This is the middle section of a small actuator's case. It locates a motor, a thrust bearing and the front ends of two gear pins. x runs forward from the unit's rear, z up from its underside.

Bearing: 10 mm outside, x 10.7 to 14.7, on the screw's axis at y 0, z 9.6. It pushes rearward with up to 135 N. A 0.8 mm retainer plate lies in front of it.

Motor: face at x 15.6, axis z 20.3, pilot 6 × 1.5 mm, M1.6 holes at y ±4.5, shaft to the rear.

Pins, 1.2 mm: A at y −2.92, z 17.28, ending at x 13.6. B at y 1.35, z 15.45, ending at x 12.8. The gears reach forward to x 11.8 on A (5.8 mm across) and x 10.3 on B (6.7 mm).

The main case joins at x 15.5, the rear cover between x 7.1 and 10.3, the motor cover at x 14.4 above z 14.4 and at x 12.4 above z 25.1. The vestige of the main case's gate stands on its rear face at y 5.55, z 16.5. The control board's neck, 8.4 mm wide, rests on this part from x 12.5 forward, its underside at z 26.7. Six 1.6 mm screws pass at y ±5.8, z 2, 12.7 and 27.3. Need: 5,000 a year.

Bearing, motor and pins must keep their distances, so one piece holds all three. It is moulded in PA6-GF30, parted along the rod's axis, so that every seat is drawn in that direction.

The bearing sits in a 10.02 mm bore, with room for adhesive, against a shoulder 1 mm thick with an 8.4 mm hole. The first two gears cut about a quarter of the shoulder away. The rest has some 17 mm², so 135 N presses with about 8 MPa.

The motor's pilot enters a 6.04 mm bore, and two 1.75 mm holes take its screws from the rear and clock it. The pins end in blind seats, so they cannot creep forward.

Two tongues, 0.85 mm thick, locate the main case. Pockets above and below take the rear cover's spigots and core the thick ends. The seam to the rear cover is stepped, its steps leaning 3°, with lips behind them against splashes.

The part in FreeCAD (millimetres):

```python
"""Gear housing."""

import math
import FreeCAD as App
import Part
from FreeCAD import Vector

WIDTH = 15
HALF = WIDTH / 2
SIDES = (-1, 1)
DRAFT = 0.6
SHUT_OFF = 3                    # lean of the edges along which a mould's halves shut on each other
WALL = 1
EDGE = 0.5                      # chamfer on the outer edges
GAP = 0.1                       # play in the stepped seams
PILOT_PLAY = 0.05               # on each side of a spigot or peg
ROD_Z = 9.6
MOTOR_Z = 20.3
SEAM_Z = 14.4                   # main case to motor cover
REAR_TOP = 29.1                 # top face
LOW_SEAM_X, MID_SEAM_X, HIGH_SEAM_X = 7.1, 10.3, 8
LOW_STEP_Z, HIGH_STEP_Z = 4.4, 23.2
BROW_X, BROW_Z = 12.4, 25.1     # the motor cover laps over the gear housing
COVER_X = 14.4
CASE_X = 15.5
SMALL_TONGUE_X, SMALL_TONGUE_Z, SMALL_TONGUE_T = 12.3, (19.4, 21.4), 0.75
WIDE_TONGUE_X, WIDE_TONGUE_Z, WIDE_TONGUE_T = 19.2, (4.8, 10.3), 0.85
LAP, LAP_T = 0.8, 0.7           # reach and thickness of the lips that lie behind the seams
SKIRT_Y = 6.05                                  # inside of the rear cover's side walls below the screw's axis
SCREW_CLEAR = 1.75
SCREW_Y = 5.8
LOW_SCREW, MID_SCREW, TOP_SCREW = (2, 4.9, 16), (12.7, 2.9, 18), (27.3, 5.7, 12)
SCREW_BOSS_R = 1.55
SADDLE_Y = 6.1
SADDLE_TOP = 17
GATE_POCKET_W, GATE_POCKET_DEPTH = 2, 0.8       # from the main case's rear face, for the vestige of its gate
MOTOR_X = 15.6
MOTOR_D = 12
MOTOR_PILOT_D = 6
MOTOR_SEAT_D = 6.04
MOTOR_SCREW_Y = 4.5
MODULE = 0.3
PINION_TEETH, FIRST_TEETH, WHEEL_TEETH, OUTPUT_TEETH = 10, 18, 21, 30
SHIFT = 0.35
TOPPING = 0.03                                  # off the pinions' tips, which leaves them 0.12 wide
PLATE_X, PLATE_Y = 13.3, 6.25                   # floor of the gear room; the motor plate stands inside the motor cover
GEAR_ROOM = 0.25                                # round the wheels
FIRST_GEAR_X, LEVEL = 11.8, 1.5                 # front face of the first gear; each stage lies one level further back
PIN_D, PIN_L, PIN_XS, PIN_BOSS_R = 1.2, 10, (3.6, 2.8), 1.45
PIN_SEAT_D = PIN_D
FLOAT = 0.05
PIN_B_Y = 1.35
ROOM_Y = 6.55
POCKET_Y, POCKET_WALL = 4, 1.1                  # core pockets of the gear housing, which pilot the rear cover
BEARING_D = 10
BEARING_W = 4
BEARING_BOSS_X, BEARING_BOSS_R, SHOULDER_D = 9.7, 6, 8.4
BEARING_BOND = 0.02                             # adhesive takes up the outer ring's play
BEARING_WINDOW = 3                              # in the boss, where the first gear passes
CORNER_POCKET, CORNER_POCKET_D = (5.4, 5.1), 1.8        # core the gear housing beside the bearing
RETAINER_T, RETAINER_R = 0.8, 0.5
RETAINER_HALF = [(4.3, -6.2), (6.45, -4.6), (6.45, -0.2), (3.3, 5.5)]    # from the axis; the corners clear the case screws
BOARD_Z = 26.7
NECK_Y = 4.2
CASE_GATE = (SADDLE_Y - 0.55, SADDLE_TOP - 0.5)             # (y, z) of the gate on the main case's rear face
RETAINER_CORNERS = RETAINER_HALF + [(-u, v) for u, v in reversed(RETAINER_HALF)]
PIN_CENTRES = MODULE * (PINION_TEETH + WHEEL_TEETH) / 2
MOTOR_CENTRES = MODULE * (PINION_TEETH + FIRST_TEETH) / 2
FINAL_CENTRES = MODULE * (PINION_TEETH + OUTPUT_TEETH) / 2
MOTOR_AXIS, SCREW_AXIS = (0, MOTOR_Z), (0, ROD_Z)
PIN_B = (PIN_B_Y, ROD_Z + math.sqrt(FINAL_CENTRES**2 - PIN_B_Y**2))
_span = math.dist(MOTOR_AXIS, PIN_B)
_swing = math.atan2(PIN_B[1] - MOTOR_Z, PIN_B_Y) - math.acos((MOTOR_CENTRES**2 + _span**2 - PIN_CENTRES**2) / (2 * MOTOR_CENTRES * _span))
PIN_A = (MOTOR_CENTRES * math.cos(_swing), MOTOR_Z + MOTOR_CENTRES * math.sin(_swing))
GEAR_XS = [FIRST_GEAR_X - k * LEVEL for k in range(5)]      # front faces of the five wheels
RETAINER_X = CASE_X - RETAINER_T
BEARING_X = RETAINER_X - BEARING_W
POCKETS = (((POCKET_WALL, LOW_STEP_Z - POCKET_WALL), LOW_SEAM_X, PLATE_X), ((HIGH_STEP_Z + POCKET_WALL, REAR_TOP - POCKET_WALL), HIGH_SEAM_X, BROW_X - POCKET_WALL))
MOTOR_SCREWS = [(s * MOTOR_SCREW_Y, MOTOR_Z) for s in SIDES]


def across(x, points):
    """Closed polygon square to the rod, through points (y, z)."""
    return Part.makePolygon([Vector(x, *p) for p in points + points[:1]])


def span(x, u, v, r=0):
    """Rectangle square to the rod between two pairs of limits, with corners of radius r."""
    (u0, u1), (v0, v1) = u, v
    if not r:
        return across(x, [(u0, v0), (u1, v0), (u1, v1), (u0, v1)])
    k = r * (1 - math.sqrt(0.5))
    corners = [
        [(u1 - r, v0), (u1 - k, v0 + k), (u1, v0 + r)],
        [(u1, v1 - r), (u1 - k, v1 - k), (u1 - r, v1)],
        [(u0 + r, v1), (u0 + k, v1 - k), (u0, v1 - r)],
        [(u0, v0 + r), (u0 + k, v0 + k), (u0 + r, v0)],
    ]
    corners = [[Vector(x, *p) for p in corner] for corner in corners]
    edges = []
    for i, corner in enumerate(corners):
        edges.append(Part.LineSegment(corners[i - 1][2], corner[0]).toShape())
        edges.append(Part.Arc(*corner).toShape())
    return Part.Wire(edges)


def drafted(x, y, z, r=0):
    """Block that narrows by the draft from x[0] to x[1]."""
    y, z = sorted(y), sorted(z)
    inset = lean(abs(x[1] - x[0]))
    end = span(x[1], (y[0] + inset, y[1] - inset), (z[0] + inset, z[1] - inset), r - inset if r else 0)
    return Part.makeLoft([span(x[0], y, z, r), end], True, True)


def profile(points, y, width):
    """Prism along y on a polygon of points (x, z)."""
    corners = [Vector(px, y, pz) for px, pz in points]
    return Part.Face(Part.makePolygon(corners + corners[:1])).extrude(Vector(0, width, 0))


def block(x, y, z):
    """Box between three pairs of limits."""
    return Part.makeBox(abs(x[1] - x[0]), abs(y[1] - y[0]), abs(z[1] - z[0]), Vector(min(x), min(y), min(z)))


def bore(d, x, *centres):
    """Cylinders along the rod's direction at each (y, z)."""
    return [Part.makeCylinder(d / 2, x[1] - x[0], Vector(x[0], *c), Vector(1, 0, 0)) for c in centres]


def lead_in(d, x, way, centre, size=0.3):
    """Chamfers the mouth of a bore that opens at x and runs on toward way."""
    return Part.makeCone(d / 2 + size, d / 2, size, Vector(x, *centre), Vector(way, 0, 0))


def both(y):
    return -y, y


def pair(screw):
    """The (y, z) of a row of two case screws."""
    return [(s * SCREW_Y, screw[0]) for s in SIDES]


def lean(height, angle=DRAFT):
    return height * math.tan(math.radians(angle))


def rear_seam(play=0):
    """Corners (x, z) of the rear cover's stepped seam, from the bottom up."""
    low, high = LOW_STEP_Z - play, HIGH_STEP_Z + play
    return [(LOW_SEAM_X, low), (MID_SEAM_X, low + lean(MID_SEAM_X - LOW_SEAM_X, SHUT_OFF)), (MID_SEAM_X, high - lean(MID_SEAM_X - HIGH_SEAM_X, SHUT_OFF)), (HIGH_SEAM_X, high)]


def small_tongue(play=0):
    """Corners (x, z) of the tongue on that seam, from the bottom up."""
    low, high, tip = SMALL_TONGUE_Z[0] - play, SMALL_TONGUE_Z[1] + play, SMALL_TONGUE_X + play
    taper = lean(tip - MID_SEAM_X, SHUT_OFF)
    return [(MID_SEAM_X, low), (tip, low + taper), (tip, high - taper), (MID_SEAM_X, high)]


def rear_section(x, inset=0):
    """Outline shared by the gear housing and the rear cover."""
    side, low, high = HALF - inset, inset, REAR_TOP - inset
    c = EDGE - inset * (2 - math.sqrt(2))
    return across(x, [(-side + c, low), (side - c, low), (side, low + c), (side, high - c),
                      (side - c, high), (-side + c, high), (-side, high - c), (-side, low + c)])


def tip_radius(count):
    """Pinions are shifted out and topped, wheels shifted in."""
    return MODULE * (count / 2 + 1) + (MODULE * SHIFT - TOPPING if count == PINION_TEETH else -MODULE * SHIFT)


def retainer(play=0):
    """The retainer in its place, grown by the play all round."""
    face = Part.Face(across(RETAINER_X, [(u, v + ROD_Z) for u, v in RETAINER_CORNERS]))
    if play:
        face = face.makeOffset2D(play, 2)
    plate = face.extrude(Vector(RETAINER_T, 0, 0))
    return plate.makeFillet(RETAINER_R + play, [e for e in plate.Edges if e.BoundBox.XLength > RETAINER_T / 2])


housing = Part.makeLoft([rear_section(CASE_X), rear_section(LOW_SEAM_X, lean(CASE_X - LOW_SEAM_X))], True, True)
housing = housing.common(profile(
    [(LOW_SEAM_X, 0), (CASE_X, 0), (CASE_X, SEAM_Z - GAP), (COVER_X, SEAM_Z - GAP), (COVER_X, BROW_Z - GAP), (BROW_X, BROW_Z - GAP),
     (BROW_X, REAR_TOP), (HIGH_SEAM_X, REAR_TOP), *reversed(rear_seam(GAP))], -WIDTH, 2 * WIDTH))

# Motor plate, which backs the motor cover's seam, with the motor's seat and a ledge under the board's neck
for piece in (
    block((COVER_X, CASE_X - 2 * GAP), both(PLATE_Y), (SEAM_Z - GAP, BROW_Z - GAP)),
    block((BROW_X, COVER_X), both(PLATE_Y), (BROW_Z - GAP, BROW_Z + LAP - 2 * GAP)),
    block((BROW_X, COVER_X), both(NECK_Y), (BROW_Z - GAP, BOARD_Z)),
    block((COVER_X, MOTOR_X), both(MOTOR_D / 2), (MOTOR_Z - MOTOR_PILOT_D / 2, MOTOR_Z + MOTOR_PILOT_D / 2)),
):
    housing = housing.fuse(piece).removeSplitter()

# Pocket in which the vestige of the main case's gate stands free
gate_x = (CASE_X - GATE_POCKET_DEPTH, MOTOR_X)
housing = housing.cut(bore(GATE_POCKET_W, gate_x, CASE_GATE))
housing = housing.cut(block(gate_x, (CASE_GATE[0], CASE_GATE[0] + GATE_POCKET_W),
                            (CASE_GATE[1] - GATE_POCKET_W / 2, CASE_GATE[1] + GATE_POCKET_W / 2)))

# Gear room; its walls thicken behind the rear cover's tongues
for room in (
    block((MID_SEAM_X, PLATE_X), both(ROOM_Y), (MID_SCREW[0] + SCREW_BOSS_R, SMALL_TONGUE_Z[0] - LAP + 2 * GAP)),
    block((MID_SEAM_X, PLATE_X), both(PLATE_Y - GAP), (MID_SCREW[0] + SCREW_BOSS_R, HIGH_STEP_Z - LAP)),
    block((HIGH_SEAM_X, PLATE_X), both(ROOM_Y - GAP - LAP_T), (MOTOR_Z, HIGH_STEP_Z + GAP)),
):
    housing = housing.cut(room)

# Lips behind the steps of the rear seam
for s in SIDES:
    housing = housing.fuse(block((LOW_SEAM_X + GAP, MID_SEAM_X), (s * (SKIRT_Y - GAP - LAP_T), s * (SKIRT_Y - GAP)), (LOW_STEP_Z - GAP, LOW_STEP_Z + LAP)))
    housing = housing.fuse(block((HIGH_SEAM_X + GAP, MID_SEAM_X), (s * (ROOM_Y - GAP - LAP_T), s * (ROOM_Y - GAP)), (HIGH_STEP_Z - LAP, HIGH_STEP_Z + GAP)))
housing = housing.removeSplitter()

# Bearing boss; its shoulder gives way to the first two gears
housing = housing.fuse(bore(2 * BEARING_BOSS_R, (BEARING_BOSS_X, PLATE_X), SCREW_AXIS)).removeSplitter()
housing = housing.cut(bore(2 * (tip_radius(WHEEL_TEETH) + GEAR_ROOM), (BEARING_BOSS_X, BEARING_X), PIN_B))
window = block((BEARING_BOSS_X, FIRST_GEAR_X + GEAR_ROOM), (0, BEARING_BOSS_R + 1), both(BEARING_WINDOW / 2))
window.rotate(Vector(0, 0, 0), Vector(1, 0, 0), math.degrees(math.atan2(PIN_A[1] - ROD_Z, PIN_A[0])))
window.translate(Vector(0, *SCREW_AXIS))
housing = housing.cut(window)
housing = housing.cut(bore(2 * (tip_radius(FIRST_TEETH) + GEAR_ROOM), (BEARING_BOSS_X, FIRST_GEAR_X + GEAR_ROOM), PIN_A))

# Seats of the gear pins
for centre, x, face in zip((PIN_A, PIN_B), PIN_XS, GEAR_XS):
    boss = bore(2 * PIN_BOSS_R, (face + FLOAT, PLATE_X), centre)[0]
    boss = boss.cut(bore(BEARING_D + BEARING_BOND, (BEARING_BOSS_X, CASE_X), SCREW_AXIS))
    housing = housing.fuse(boss).removeSplitter()
    housing = housing.cut(bore(PIN_SEAT_D, (face, x + PIN_L), centre))
    housing = housing.cut(lead_in(PIN_SEAT_D, face + FLOAT, 1, centre, size=0.15))

# Bearing seat with its shoulder, and the recess of the retainer
housing = housing.cut(bore(SHOULDER_D, (BEARING_BOSS_X, CASE_X), SCREW_AXIS))
housing = housing.cut(bore(BEARING_D + BEARING_BOND, (BEARING_X, CASE_X), SCREW_AXIS))
housing = housing.cut(lead_in(BEARING_D + BEARING_BOND, RETAINER_X, -1, SCREW_AXIS))
housing = housing.cut(retainer(GAP))
housing = housing.cut(bore(SCREW_CLEAR + 0.5, (RETAINER_X, CASE_X), *pair(MID_SCREW)))
depth = CASE_X - MID_SEAM_X - WALL
for s in SIDES:
    housing = housing.cut(Part.makeCone(CORNER_POCKET_D / 2, CORNER_POCKET_D / 2 - lean(depth), depth,
                                        Vector(CASE_X, s * CORNER_POCKET[0], CORNER_POCKET[1]), Vector(-1, 0, 0)))

# The motor's pilot, and its two screws, which also clock it
housing = housing.cut(bore(MOTOR_SEAT_D, (PLATE_X, MOTOR_X), MOTOR_AXIS))
housing = housing.cut(lead_in(MOTOR_SEAT_D, MOTOR_X, -1, MOTOR_AXIS))
housing = housing.cut(bore(SCREW_CLEAR, (PLATE_X, MOTOR_X), *MOTOR_SCREWS))
for z, mouth, floor in POCKETS:
    housing = housing.cut(drafted((mouth, floor), both(POCKET_Y), z, 0.5))

# Tongues into the main case, blind seats for the rear cover's
for s in SIDES:
    housing = housing.fuse(drafted((CASE_X, WIDE_TONGUE_X), (s * (HALF - WIDE_TONGUE_T), s * HALF), WIDE_TONGUE_Z))
housing = housing.removeSplitter()
for s in SIDES:
    housing = housing.cut(profile(small_tongue(GAP), s * HALF, -s * (SMALL_TONGUE_T + PILOT_PLAY)))
housing = housing.cut(bore(SCREW_CLEAR, (0, CASE_X), *pair(LOW_SCREW), *pair(MID_SCREW), *pair(TOP_SCREW)))

result = housing.removeSplitter()
Part.show(result)
```
